Design the upper shank of a hind leg for a walking-horse ornament made of wood, 600 a year. It hangs on a 3 mm pin at the datum, is steered by a second at (29.5, 1) and carries the pastern on a third at (48, 0), seen from outside; the first two pins stand in links whose spacers end at height 0, with pin heads at 3.8 mm, while the pastern starts at 4.3 mm and its 7 mm pin has its head at 8.0 and a screw head 4 x 0.5 mm at its inner end. Each joint may see 10 N when a finger stops the hoof, and the leg should look slender.

A slender leg means a narrow bar, so bending is the first check. With 10 N at the pastern's pin, 18.5 mm beyond the middle pin, the moment is 185 N mm. A beech bar 7 mm wide and 3.5 thick, with edges rounded to 1 mm, has about 26 mm³, so it sees 7 MPa. That is small when the grain runs along the bar.

The three pins are almost in line, and the bars between them bow by only 1 mm. Eyes of 10 mm leave about 3.5 mm of wood round each hole.

The thickness of 3.5 mm leaves 0.3 mm of float below the pin heads. The first two holes are 3.1 mm, to run. The last is 3.02 and keeps the pastern's pin, with a 0.6 mm pad on the outer face and a 0.9 mm recess for the screw on the inner one. Routing cuts the outline, pad and recess from a planed board.

The model, in build123d:

```python
"""Far gaskin."""

from collections import namedtuple
from build123d import *

BODY_GAP, PLATE_T, EDGE_R = 20, 5, 1
LINK_T, LINK_W, EYE_D, BLEND_R, LAYER = 3.5, 7, 10, 1.6, 4.2
DISC_T, PLATE_GAP = 6, 1.7  # discs and arches, the first layer, are thicker to seat the long pins, and stand clear of the plate
PAD_D, BOSS_D = 6.8, 7.5  # the links carry their own spacers: a pad toward the next layer, a boss across an empty one
PIN_D = 3
FLOAT, HEAD_FLOAT = 0.1, 0.2  # at each spacer and under the head
LEAD_IN = 0.3
SNUG, FREE = 0.02, 0.1  # a pin slips into the innermost link and runs in the others, all reamed
KEEPER_HEAD = (4, 0.5)
SINK_PLAY = 0.2
TONGUE_W = 10.5
Link = namedtuple("Link", "middle length bows")
HIND = dict(axle=(-37.5, 184.5), hand=-1, upper_rod=40, lower_rod=43, swing=30, swing_bow=5, pastern=22, hoof_pins=9,
            disc=Link((-2.5, 22), 20.5, (-3.5, -9.5, -10)), arch=Link((22, -19.5), 36, (-8, -4)), tongue=[(6, -10.5), (16, 0)],
            lever=Link((21.5, -17), 31.5, (-5.5, -2.5)), shank=Link((29.5, -1), 48, (-1, 1)), cannon=Link((14.5, 13.5), 50, (0, 4)),
            hoof=[(-4.5, -3), (-12.5, -6), (1.5, -22.5), (17, 4.5)], rod_layers=(3, 5))
BODY_HALF = BODY_GAP / 2 + PLATE_T
UP = (Align.CENTER, Align.CENTER, Align.MIN)


def pt(p):
    return p if isinstance(p, complex) else complex(*p)


def xy(p):
    return pt(p).real, pt(p).imag


def blended(sketch, radius=BLEND_R):
    """An outline with its inside corners rounded."""
    with BuildSketch() as outline:
        add(sketch)
        offset(amount=radius)
        offset(amount=-radius)
    return outline.sketch


def bar_line(a, b, bow):
    with BuildLine(mode=Mode.PRIVATE) as line:
        SagittaArc(xy(a), xy(b), bow) if bow else Line(xy(a), xy(b))
    return line.edge()


def link_outline(pins, bows, tongue=None, width=LINK_W, eye=EYE_D):
    """Bars from pin to pin, with an eye at each."""
    bars = [bar_line(a, b, bow) for a, b, bow in zip(pins, pins[1:], bows)]
    stub = bar_line(*tongue, 0) if tongue else None
    with BuildSketch() as outline:
        for bar in bars:
            SlotArc(bar, width)
        with Locations(*pins):
            Circle(eye / 2)
        if tongue:
            SlotArc(stub, TONGUE_W)
    return blended(outline.sketch)


Eye = namedtuple("Eye", "d spacer sink", defaults=(0, None))


def board_piece(outline, thickness, eyes=(), windows=(), rounded=True):
    """A piece cut from a planed board: rounded edges, pin holes with their spacers and lead-ins, and windows."""
    with BuildPart() as piece:
        extrude(outline, thickness, dir=(0, 0, 1))
        if rounded:
            fillet(piece.faces().filter_by(Plane.XY).edges(), EDGE_R)
        for (x, y), (d, spacer, sink) in eyes:
            if spacer:
                with Locations((x, y, thickness)):
                    Cylinder((BOSS_D if spacer > LAYER else PAD_D) / 2, spacer, align=UP)
            with Locations((x, y, thickness + spacer)):
                CounterSinkHole(d / 2, d / 2 + LEAD_IN, thickness + spacer + 1, 90)
            with Locations(Plane((x, y, 0), z_dir=(0, 0, -1))):
                if sink is None:
                    CounterSinkHole(d / 2, d / 2 + LEAD_IN, thickness / 2, 90)
                elif sink:
                    Hole((KEEPER_HEAD[0] + SINK_PLAY) / 2, sink)
        for window in windows:
            extrude(window, thickness, dir=(0, 0, 1), mode=Mode.SUBTRACT)
    return piece.part


def layer_face(layer):
    """How far a layer's outer face lies from the middle plane; layer 0 is the body plate."""
    return BODY_HALF + PLATE_GAP + DISC_T + (layer - 1) * LAYER if layer else BODY_HALF


def layer_back(layer):
    return layer_face(layer) - {0: PLATE_T, 1: DISC_T}.get(layer, LINK_T)


def spacer_between(inner, outer):
    return layer_back(outer) - layer_face(inner) - FLOAT


def grip(inner, outer):
    """From under a pin's head to the back of the innermost piece."""
    return layer_face(outer) + HEAD_FLOAT - layer_back(inner)


def seat(inner, outer):
    """The innermost eye on a thin pin. These pins come in whole millimetres, and the screw's head is sunk by the rest."""
    return Eye(PIN_D + SNUG, spacer_between(inner, outer), grip(inner, outer) % 1)


RUNS = Eye(PIN_D + FREE)


def bent_link(link, eyes, tongue=None, thickness=LINK_T):
    pins = [(0, 0), link.middle, (link.length, 0)]
    return board_piece(link_outline(pins, link.bows, tongue), thickness, list(zip(pins, eyes)))


def shank(leg):
    return bent_link(leg["shank"], (RUNS, RUNS, seat(4, 5)))


result = mirror(shank(HIND), Plane.XZ)
```
